The phone holder on our drone's remote has a hinged base with a flat tongue. Your part slides along that tongue, carries the jaw and gives it 36 mm of travel.

Datum: the hinge axis; y toward the jaw, z toward the phone. Sizes are for the closed jaw.

- Base: ends at y = 9. Its tongue is 24 wide, z = -3.65 to 2.15, and ends at y = 57.5. Two slots in it, x = ±5.2 to ±9.8, y = 9.5 to 47.8, are there for end stops.
- Spring: 5.6 across, in a window 6.2 wide along the tongue's middle, which is open at the tongue's end. It hooks on your part at y = 54, z = -0.75, and pulls toward the hinge with up to 18 N.
- Jaw: its plate, 1.2 thick, closes your part for good, underside at z = 2.3. Half width 25.2 at y = 9, 17.6 at y = 59, but a notch at each side cuts it back to x = ±21.2 from y = 9 to 14.
- Room when folded: half width 27.4 at y = 9.4, 19.4 at y = 58. Your part's side walls then rest on two pegs of the remote, at x = ±19.9, y = 49.7, z = 3.9.

Indoor and dry outdoor use, 100,000 a year.

I make the slide a shallow tray that the jaw's plate closes. Everything inside then stands on its floor and leaves a two-plate mould. ABS is stiff enough, and it welds to the jaw.

The tray follows the room: half width 26.6 mm near the hinge and 19 mm at the end, with 1.2 mm walls. Two long ribs guide the tongue with 0.25 mm on each side. Floor and plate leave it 6.1 mm of height for 5.8.

A lug 2.2 mm long runs in each slot of the tongue. The slots are 38.3 mm long, which gives the 36 mm of travel, with a stop at both ends.

The spring hooks round a post 2.5 mm across. Alone, the post would bend under 18 N at 3.05 mm above the floor: 55 N mm on a 2.65 mm root, or 30 MPa, too much for ABS under a lasting load. A rib ties it to the end wall, and the spring's hook lies on that rib.

The part in FreeCAD (millimetres):

```python
"""Holder slide."""

import math
import FreeCAD as App
import Part
from FreeCAD import Vector

WALL = 1.2
RIB_DRAFT = math.tan(math.radians(0.7))
KNUCKLE_HALF = 21.6
KNUCKLE_R = 5
KNUCKLE_END = 9
SLIDE_PLAN = [(26.6, KNUCKLE_END), (19, 59.2)]
PHONE_Z = 3.5
TONGUE_HALF, TONGUE_END, LUG_Y = 12, 57.5, (9.5, 11.8)
SPRING_WIRE = 0.7
SPRING_Y, SPRING_Z, SPRING_POST = (13.4, 54), (PHONE_Z - KNUCKLE_R) / 2, 2.6  # it is hooked round a bar of the base and a post of the slide, and its lengths count between the two


def outline(corners, inset=0.0):
    """A closed wire through corners (x, y) or (x, y, radius), anticlockwise, moved in by inset."""
    spots, runs = [Vector(c[0], c[1], 0) for c in corners], []
    for k, corner in enumerate(corners):
        a = (spots[k] - spots[k - 1]).normalize()
        b = (spots[(k + 1) % len(spots)] - spots[k]).normalize()
        turn = math.atan2(a.cross(b).z, a.dot(b))
        tip = spots[k] + Vector(-a.y - b.y, a.x + b.x, 0) * (inset / (1 + a.dot(b)))
        if len(corner) < 3:
            runs.append([tip])
            continue
        radius = max(corner[2] - inset * math.copysign(1, turn), 0.2)
        leg = radius * math.tan(abs(turn) / 2)
        middle = tip + (b - a).normalize() * (radius * (1 / math.cos(turn / 2) - 1))
        runs.append([tip - a * leg, middle, tip + b * leg])
    edges = []
    for run, following in zip(runs, runs[1:] + runs[:1]):
        if len(run) == 3:
            edges.append(Part.Arc(*run).toShape())
        edges.append(Part.LineSegment(run[-1], following[0]).toShape())
    return Part.Wire(edges)


def paired(half):
    """The corners of a whole outline from those of its +x half."""
    return [*half, *((-c[0], *c[1:]) for c in reversed(half))]


def oblong(x0, x1, y0, y1):
    return [(x0, y0), (x1, y0), (x1, y1), (x0, y1)]


def stack(corners, *levels):
    """A solid through levels (z, inset) of one outline."""
    return Part.makeLoft([outline(corners, inset).translated(Vector(0, 0, z)) for z, inset in levels], True, True)


def rib(corners, tip, root):
    """A drafted prism that has the outline at the height tip and grows toward the height root."""
    return stack(corners, *sorted([(tip, 0), (root, -RIB_DRAFT * abs(root - tip))]))


def peg(x, y, d, tip, root):
    """A drafted boss, d across at the height tip."""
    height = abs(root - tip)
    return Part.makeCone(d / 2, d / 2 + RIB_DRAFT * height, height, Vector(x, y, tip), Vector(0, 0, root - tip))


def sides(*shapes):
    """The shapes and their mirror images across x = 0."""
    return [*shapes, *(s.mirror(Vector(0, 0, 0), Vector(1, 0, 0)) for s in shapes)]


def slide_body(wall=0.0):
    corners = paired([(*SLIDE_PLAN[0], 1), (*SLIDE_PLAN[1], 1.6)])
    edge = [(-KNUCKLE_R + wall, 0.9 + wall / 2), (-KNUCKLE_R + 0.8 + wall / 2, wall + 0.2)] if wall < WALL else [(-KNUCKLE_R + wall, wall + 0.2)]
    return stack(corners, *edge, (PHONE_Z + 0.4 + wall, wall + 0.05))


def slide_mouths():
    """The tongue enters at the lower end, an opening 3.4 wide lies at each side under a notch of the jaw's plate, and the jaw's plate lies over the whole length on the phone's side."""
    return [rib(oblong(-TONGUE_HALF - 0.15, TONGUE_HALF + 0.15, 0, KNUCKLE_END + 2), -KNUCKLE_R + WALL, 8),
            *sides(rib(oblong(KNUCKLE_HALF - 0.4, SLIDE_PLAN[0][0] - 2, 0, KNUCKLE_END + 2), -KNUCKLE_R + WALL, 8)),
            rib(paired([(SLIDE_PLAN[0][0] - 0.3, 2), (SLIDE_PLAN[1][0] - 2.1, 65)]), PHONE_Z - WALL, 8)]


floor, top = -KNUCKLE_R + WALL, PHONE_Z - WALL
slide = slide_body().cut([slide_body(WALL), *slide_mouths()])
slide = slide.fuse(sides(rib(oblong(TONGUE_HALF + 0.25, TONGUE_HALF + 1.25, KNUCKLE_END + 0.5, TONGUE_END + 1), top, floor - 0.3)))
slide = slide.fuse(sides(rib(oblong(5.6, 9.4, LUG_Y[0] + 0.04, LUG_Y[1] - 0.04), top, floor - 0.3)))
post = SPRING_Y[1] + SPRING_POST / 2
slide = slide.fuse(peg(0, post, SPRING_POST - 0.1, top, floor - 0.3))
slide = slide.fuse(rib(oblong(-WALL / 2, WALL / 2, post, SLIDE_PLAN[1][1] - WALL + 0.2), SPRING_Z - SPRING_WIRE / 2, floor - 0.3))  # ties the post to the end wall, and the spring's hook lies on it

result = slide.removeSplitter()
Part.show(result)
```
